Rain that gets past the latch of a delivery robot is caught in a pan and runs down a hose. This part takes the hose's lower end through the floor and carries a valve that keeps spray out.

Heights are from the floor plate's underside, on the hole's axis.

- Floor plate: 2 mm thick, hole 9.3 mm. The part goes in from below and must seal against the underside. The plate's edge is 14 mm from the axis.
- Hose: silicone, 8 mm bore, 10 mm outside, its end at +3 mm. A tie 2.5 mm wide grips it at +6 mm.
- Valve: a rubber duckbill with a stem 6.3 mm across and 5 mm long, made for a 6 mm bore and pushed in from below. Its collar is 10 mm across.
- Water stands at most 255 mm high, 2.5 kPa.
- Dirt, frost and vibration.
- 50 a year.

At 2.5 kPa strength hardly matters. The shape has to suit three neighbours. A barbed nipple on a flange does it in one piece, and at 50 a year it is printed in PA12 powder, flange down, without a tool.

The 6 mm bore runs straight through and takes the valve's stem from below. The nipple is 8.3 mm across, which leaves a wall of 1.15 mm and stretches the hose slightly. It rises 14 mm, so 11 mm of it is inside the hose. The barb starts at 10 mm, above the tie, and is 8.9 mm across: enough to hold the hose, yet it still passes the 9.3 mm hole. From there the tip narrows to 7.8 mm, so that the hose starts easily.

The flange is 16 mm across and 2 mm thick. It leaves a ring more than 3 mm wide round the hole for adhesive, stays inside the plate's edge, and gives the valve's collar a flat seat.

The model, in CadQuery:

```python
"""Drain spout. Its flange is bonded under the floor, with the barbed nipple up; the nipple's root is on z = 0."""

import cadquery as cq

DRAIN_BORE = 6
SPOUT_D = 8.3
BARB_D = 8.9
SPOUT_L = 14
SPOUT_FLANGE_D = 16
SPOUT_FLANGE_T = 2
HOSE_BORE = 8


def turned(*points):
    """A half section of (diameter, z) points, revolved about z."""
    return (
        cq.Workplane("XZ")
        .polyline([(d / 2, z) for d, z in points])
        .close()
        .revolve(360, (0, 0, 0), (0, 1, 0))
    )


spout = turned(
    (DRAIN_BORE, -SPOUT_FLANGE_T),
    (SPOUT_FLANGE_D, -SPOUT_FLANGE_T),
    (SPOUT_FLANGE_D, 0),
    (SPOUT_D, 0),
    (SPOUT_D, SPOUT_L - 4),
    (BARB_D, SPOUT_L - 4),
    (HOSE_BORE - 0.2, SPOUT_L),
    (DRAIN_BORE, SPOUT_L),
)

result = spout
```
